A boom swings on two plain pivot pins, and each pin needs something to stop it turning or creeping out of its frame. The pin is 50 mm in diameter and stands 18 mm out of a 20 mm steel cheek plate. Its underside has a cross slot 11 mm wide, starting 0.5 mm inside the cheek's outer face; the slot's flat lies 16.5 mm below the pin's axis. The cheek may be drilled and tapped anywhere up to 90 mm to either side of that axis and 100 mm below it. Bush friction tries to turn the pin with up to 150 Nm; there is no steady end thrust. The pin must come out for service with hand tools, in a shop full of grinding dust. We need 120 a year.

The slot asks for a flat plate that slides in from below and bolts to the cheek. It is laser-cut from 10 mm S235, which leaves 0.5 mm on each side in the 11 mm slot. The plate is 130 x 40 mm. Set with its top edge 17 mm below the pin's axis, it bites 8 mm into the pin and clears the flat by 0.5 mm.

When the pin tries to turn, the end of its flat presses on that edge 18.3 mm off centre: 150 / 0.0183 = 8.2 kN. Two M12 bolts, 84 mm apart, stand outside the pin. The nearer one takes about 5.9 kN, or 70 MPa in shear. The 13.5 mm holes let the plate be set before the bolts are tightened. With both bolts out it drops away and frees the pin.

The model, in OpenSCAD:

```openscad
// Keeper, drawn about the middle of one face, y up; the pin's axis runs along z at x = 0, y = 37.

$fn = 96;

SIDES = [-1, 1];  // left and right of the pin
KEEPER_L = 130;
KEEPER_H = 40;
KEEPER_T = 10;
KEEPER_PITCH = 84;
KEEPER_R = 5;
M12_CLEAR = 13.5;
eps = 0.01;

// Holes down from z = top, through to z = 0.
module drilled(points, d, top) {
    for (p = points)
        translate([p[0], p[1], -eps])
            cylinder(d = d, h = top + 2 * eps);
}

module flat_bar(length, width, t, corner = 0) {
    linear_extrude(height = t)
        offset(r = corner)
            square([length - 2 * corner, width - 2 * corner], center = true);
}

difference() {
    flat_bar(KEEPER_L, KEEPER_H, KEEPER_T, KEEPER_R);
    drilled([for (s = SIDES) [s * KEEPER_PITCH / 2, 0]], M12_CLEAR, KEEPER_T);
}
```
